This is one of two opposite walls of a sealed, hanging loudspeaker cube, 160 mm on edge; 300 are needed a year. Measure from the outer face and the driver's axis at its centre. The adjoining walls end 10 mm behind that face, from 68 to 80 mm either side of the axis. The panels above and below meet this wall at 70 mm from the axis, and their 2 mm high spigots stand 12.2 mm behind the outer face. The driver needs a 75.9 mm opening and four 3.5 x 20 wood screws on an 85 mm circle, above, below and to each side, each pulling about 40 N; a foam ring, 76 to 94 mm in diameter, seals on the outer face. Inside, a wooden bar lies 47 to 68 mm above the axis; its two screws, 21 mm either side of centre and 57.5 mm up, reach 9 mm into the wall. The wall carries 100 N downward, indoors.

The spigots leave room for a 12 mm board, so I use birch plywood: its crossed layers resist splitting beside the driver screws, where only 2.75 mm of wood is left next to the opening. The panel is 160 x 140 mm. Since the adjoining walls end 10 mm behind the outer face, I cut a 2 mm rebate, 12 mm wide, down each side. It locates those walls while the glue sets.

The opening is 76 mm. The four 2.5 mm driver pilots go right through, so the screws hold in the full 12 mm; the foam ring seals round them. The two pilots for the bar are blind, 9.5 mm deep for 9 mm of screw, so nothing shows outside.

Rebates, opening and pilots are all routed from the inner face in one set-up. The rebates' depth is set from the bed under the outer face, so that 10 mm is left whatever the sheet's thickness. The other joints do depend on it: a wall over 12 mm overfills the 12 mm wide rebate, and one over 12.2 mm fouls the spigots. Plywood sold as 12 mm can measure 12.5 mm, so gauge the sheets and use none over 12 mm. The outside is painted after gluing.

The model, in CadQuery:

```python
"""Wide side."""

import cadquery as cq

EDGE = 160
BOARD = 12
HALF = EDGE / 2
INNER = HALF - BOARD
LIP = 10  # edge of the lid, the bottom and the wide sides that shows beside their rebates
REBATE = BOARD - LIP  # cut from the inner face, to leave LIP whatever the sheet's thickness
WALL_H = EDGE - 2 * LIP
CLEAT = 21
CLEAT_PITCH = 42
CLEAT_AXIS = INNER - CLEAT / 2
PILOT = 2.5
PILOT_DEPTH = 9.5
SCREW_CIRCLE = 85
CUTOUT = 76
CLEAT_SCREWS = [(side * CLEAT_PITCH / 2, CLEAT_AXIS) for side in (-1, 1)]


def driver_opening():
    # The pilots go right through, so that the whole wall holds full thread; the gasket seals round them
    return (
        cq.Workplane("XY")
        .circle(CUTOUT / 2)
        .polarArray(SCREW_CIRCLE / 2, 0, 360, 4)
        .circle(PILOT / 2)
        .extrude(BOARD)
    )


def side_panel(width):
    """Outer face on z = 0, y up, origin on the driver's axis."""
    return (
        cq.Workplane("XY")
        .box(width, WALL_H, BOARD, centered=(True, True, False))
        .faces(">Z")
        .workplane()
        .pushPoints(CLEAT_SCREWS)
        .hole(PILOT, PILOT_DEPTH)
        .cut(driver_opening())
    )


side = (
    side_panel(EDGE)
    .faces(">Z")
    .workplane(origin=(0, 0, BOARD))
    .rarray(EDGE - BOARD, 1, 2, 1)
    .rect(BOARD, WALL_H)
    .cutBlind(-REBATE)
)

result = side
```
